- Bumper for the stern of a small plastic boat hull. It takes scuffs from quays and trailers.
- Datum: flat transom, centre line, keel line at height 0.
- Before its edges are rounded, the transom is 152 mm wide at a crease 392 mm up; the deck edge is at 508 mm. 105 mm further forward the hull is 172 mm wide, with the crease at 387 mm and the deck at 517 mm.
- Below the crease the side steps in by 4 to 5 mm.
- Two M6 rivet nuts sit in the transom at 35 mm each side of centre, 425 mm up. Their heads, 13 mm across, stand 1.5 mm proud.
- Nothing may reach lower than 340 mm.
- Sun, salt water, -10 to 50 °C.
- 100 a year.

The guard has to follow a tapering, curved stern, and a hundred a year do not pay for a mould. It is printed in ASA, which stands sunlight.

The wall is 3 mm, with 0.6 mm of play to the hull's sides. The back is flat and seats on the two rivet-nut heads, so it stands 1.5 mm off the transom.

Two screws alone would leave the edges free to lift. A tongue therefore runs 105 mm forward over the deck, and one on each side hooks under the crease, down to 350 mm. Between them, from 396 to 488 mm up, the sides are cut back to 14 mm, which saves print time where nothing needs holding.

The back lies on the print bed. The tongues then rise as steep walls and need no support.

The model, in CadQuery:

```python
"""Stern guard. A bumper over the transom, with a tongue on the deck and one under each crease. It seats on the heads of two rivet nuts. x forward, with the flat transom at x = -1150; y to port from the centre line; z up from the keel line."""

import math
import cadquery as cq

CLEAR = {3: 3.4, 3.5: 3.9, 4: 4.5, 4.8: 5.3, 5: 5.5, 6: 6.6, 8: 9, 12: 13.5}  # clearance hole for each screw
STERN_X = -1150
HULL_LINES = dict(  # (x, size) from transom to stem
    half=[(-1150, 76), (-1000, 90), (-800, 104), (-500, 119), (-200, 127), (100, 128), (400, 123), (600, 113), (780, 97), (950, 74), (1120, 47), (1250, 22)],
    bottom=[(-1150, 72), (-1000, 84), (-800, 95), (-500, 106), (-200, 106), (100, 98), (400, 80), (600, 60), (780, 42), (950, 28), (1120, 21), (1250, 19)],
    keel=[(-1150, 290), (-1100, 278), (-890, 279), (-830, 252), (-720, 156), (-580, 68), (-430, 16), (-220, 0), (0, 2), (400, 42), (780, 104), (1080, 154), (1170, 166), (1220, 184), (1250, 208)],
    crease=[(-1150, 392), (-1000, 384), (-800, 370), (-500, 348), (-200, 331), (100, 319), (600, 303), (950, 286), (1250, 265)],
    crown=[(-1150, 508), (-1010, 518), (-940, 511), (-860, 485), (665, 485), (720, 522), (785, 544), (860, 546), (1030, 521), (1150, 490), (1220, 463), (1250, 444)],
    bilge=[(-1150, 18), (-890, 20), (-720, 42), (-500, 58), (-200, 66), (100, 74), (400, 70), (600, 54), (780, 40), (950, 28), (1120, 19), (1250, 16)],
    gunwale=[(-1150, 30), (-1000, 38), (-860, 24), (-500, 28), (400, 28), (665, 26), (785, 70), (950, 58), (1120, 36), (1250, 17)],
    step=[(-1150, 4), (-800, 8), (780, 8), (1120, 5), (1250, 2)],
)
CREASE_H, TUMBLEHOME = 14, 0.96
GUARD_WALL, GUARD_PLAY, GUARD_L, GUARD_LOW, GUARD_WINDOW = 3, 0.6, 105, 350, (14, 396, 488)
GUARD_SCREWS, RIVET_NUT = [(-35, 425), (35, 425)], (9, 19, 13, 1.5)  # body, its length, head, its height
GUARD_X = STERN_X - RIVET_NUT[3]


def tangents(points):
    """For each corner (x, y) or (x, y, radius) of a closed outline: the corner, or the start, middle and end of its arc."""
    corners, stops = [cq.Vector(p[0], p[1]) for p in points], []
    for k, p in enumerate(points):
        here, radius = corners[k], p[2] if len(p) > 2 else 0
        a, b = (corners[k - 1] - here).normalized(), (corners[(k + 1) % len(points)] - here).normalized()
        half = math.acos(max(-1, min(1, a.dot(b)))) / 2
        run = radius / math.tan(half)
        stops.append([here + a * run, here + (a + b).normalized() * (radius * (1 / math.sin(half) - 1)), here + b * run] if radius else [here])
    return stops


def rounded(points, plane):
    """That outline as a wire on a plane."""
    stops, edges = [[plane.toWorldCoords(v) for v in stop] for stop in tangents(points)], []
    for stop, after in zip(stops, stops[1:] + stops[:1]):
        if len(stop) == 3:
            edges.append(cq.Edge.makeThreePointArc(*stop))
        if (after[0] - stop[-1]).Length > 1e-6:
            edges.append(cq.Edge.makeLine(stop[-1], after[0]))
    return cq.Wire.assembleEdges(edges)


def inset(points, depth):
    """A counter-clockwise outline with its sides moved in by one depth."""
    corners, out = [cq.Vector(p[0], p[1]) for p in points], []
    for k, (_, _, radius) in enumerate(points):
        a, b = (corners[k] - corners[k - 1]).normalized(), (corners[(k + 1) % len(points)] - corners[k]).normalized()
        turn = a.cross(b).z
        corner = corners[k] + (b - a) * (depth / turn)
        out.append((corner.x, corner.y, max(radius - math.copysign(1, turn) * depth, 0) if radius else 0))
    return out


def faired(line, x):
    """The size at x, on a curve through the line's points that never overshoots them."""
    def slope(i):
        rates = [(line[j + 1][1] - line[j][1]) / (line[j + 1][0] - line[j][0]) for j in (i - 1, i) if 0 <= j < len(line) - 1]
        return 2 * rates[0] * rates[-1] / (rates[0] + rates[-1]) if rates[0] * rates[-1] > 0 else 0
    k = max(i for i, point in enumerate(line[:-1]) if point[0] <= x or i == 0)
    (x0, a), (x1, b) = line[k:k + 2]
    t = (x - x0) / (x1 - x0)
    return (1 + 2 * t) * (1 - t) ** 2 * a + t * t * (3 - 2 * t) * b + (x1 - x0) * t * (1 - t) * ((1 - t) * slope(k) - t * slope(k + 1))


def hull_skin(x):
    """Corners (y, z, radius) of the hull's section at x: bilge, spray step, crease and gunwale on each side."""
    half, bottom, keel, crease, crown, bilge, gunwale, step = (faired(line, x) for line in HULL_LINES.values())
    side = [(bottom, keel, bilge), (half - step, crease - CREASE_H, 0), (half, crease, 0), (half * TUMBLEHOME, crown, gunwale)]
    return side + [(-y, z, r) for y, z, r in reversed(side)]


def hull_wire(x, depth):
    """The section at a depth under the skin (over it, if negative). It starts at the crease, where the loft's seam then lies."""
    corners = inset(hull_skin(x), depth)
    return rounded(corners[2:] + corners[:2], cq.Plane.named("YZ", origin=(x, 0, 0)))


back, low, high = GUARD_WINDOW
places = [STERN_X - 20 + 26 * k for k in range(7)]

room = cq.Workplane(obj=cq.Solid.makeLoft([hull_wire(x, -GUARD_PLAY) for x in places])).intersect(
    cq.Workplane("YZ", origin=(GUARD_X, 0, 0)).rect(400, 1200).extrude(200)
)

outline = rounded(
    [(GUARD_X - GUARD_WALL, GUARD_LOW), (STERN_X + GUARD_L, GUARD_LOW + 14, 10), (STERN_X + GUARD_L, low, 10), (STERN_X + back, low, 8), (STERN_X + back, high, 8),
     (STERN_X + GUARD_L, high, 8), (STERN_X + GUARD_L, 550), (GUARD_X - GUARD_WALL, 550)],
    cq.Plane.named("XZ"),
)
side_view = cq.Workplane("XZ").newObject([outline]).toPending().extrude(120, both=True)

screw_holes = (
    cq.Workplane("YZ", origin=(GUARD_X, 0, 0))
    .pushPoints(GUARD_SCREWS)
    .circle(CLEAR[6] / 2)
    .extrude(-GUARD_WALL)
)

guard = (
    cq.Workplane(obj=cq.Solid.makeLoft([hull_wire(x, -GUARD_PLAY - GUARD_WALL) for x in places]))
    .intersect(side_view)
    .cut(room)
    .cut(screw_holes)
)

result = guard
```
